Two closing springs pull down on a bar that runs through slots in the drive's two side plates. Outside each plate, an upright M12 screw with a lock nut underneath holds the bar up and sets the spring tension. Design the piece that carries this screw on the plate.

The plates are 6 mm structural steel. The screw's axis stands 13 mm out from the plate's outer face, under a flat on the bar. From its normal setting the bar must drop 18 mm, to let the springs go slack, and rise 4 mm. The piece's underside sits 52 mm below the bar's axis in that setting; the slot, 25.2 mm wide with a round end, reaches 30.6 mm below the same axis. A spring coil passes 37 mm out from the plate, so stay within 35 mm.

The springs pull 4.3 kN each and overhang the screws unequally. The worse screw carries 4.3 kN × 241 / 198 = 5.2 kN, steadily, for years. We need 800 a year, for indoor use.

This piece is a nut that cannot turn, held on the side of a plate. The load hangs 13 mm off the face, which gives 5.2 kN × 13 mm = 68 N m at the joint.

I weld it on, so it is S235, sawn from flat bar and tapped M12 right through. It is 30 mm wide along the plate, 26 mm deep and 20 mm high. The hole in the middle of the 26 mm puts the screw at its 13 mm, and the lock nut, 10.4 mm from centre to corner, bears fully on the underside.

The 20 mm height does two jobs. It gives length to the welds, which run down the two sides. The slot ends only 1.4 mm above the block, and the lock nut's corners pass 2.6 mm from the plate, so there is no room for a weld along the top or the bottom. On the ends of two 20 mm welds the moment puts 68 N m / (2 × 20² / 6 mm²) = 510 N per millimetre, and the load itself adds 5.2 kN / 40 mm = 130 N per millimetre at right angles, which makes 526. A fillet with a 4 mm throat then bears 132 MPa, where about 200 is allowed on mild steel. I carry it 4 mm round each corner, clear of slot and nut, so that it has its full throat over the whole 20 mm. The height also gives the thread 20 mm of hold: 5.2 kN over π × 12 × 20 mm² is about 7 MPa. Mild steel is ample for that, and no other machining is needed.

The part in build123d (millimetres):

```python
"""Jack block. Origin: the screw's axis at the underside, 13 from the plate's outer face. x runs along the plate, z up."""

from build123d import *

JACK_BLOCK = (30, 26, 20)
Z = Vector(0, 0, 1)
ORIGIN = Vector(0, 0)
STANDING = (Align.CENTER, Align.CENTER, Align.MIN)
CUT = Mode.SUBTRACT


def aim(point, way):
    return Location(Plane(Vector(point), z_dir=way))


def drill(d, *points, along=Z, depth=None):
    """Holes through all, or from the points to a depth."""
    with Locations(*[aim(point, along) for point in points]):
        Cylinder(d / 2, depth or 4000, align=STANDING if depth else Align.CENTER, mode=CUT)


with BuildPart() as part:
    Box(*JACK_BLOCK, align=STANDING)
    drill(12, ORIGIN)

result = part.part
```
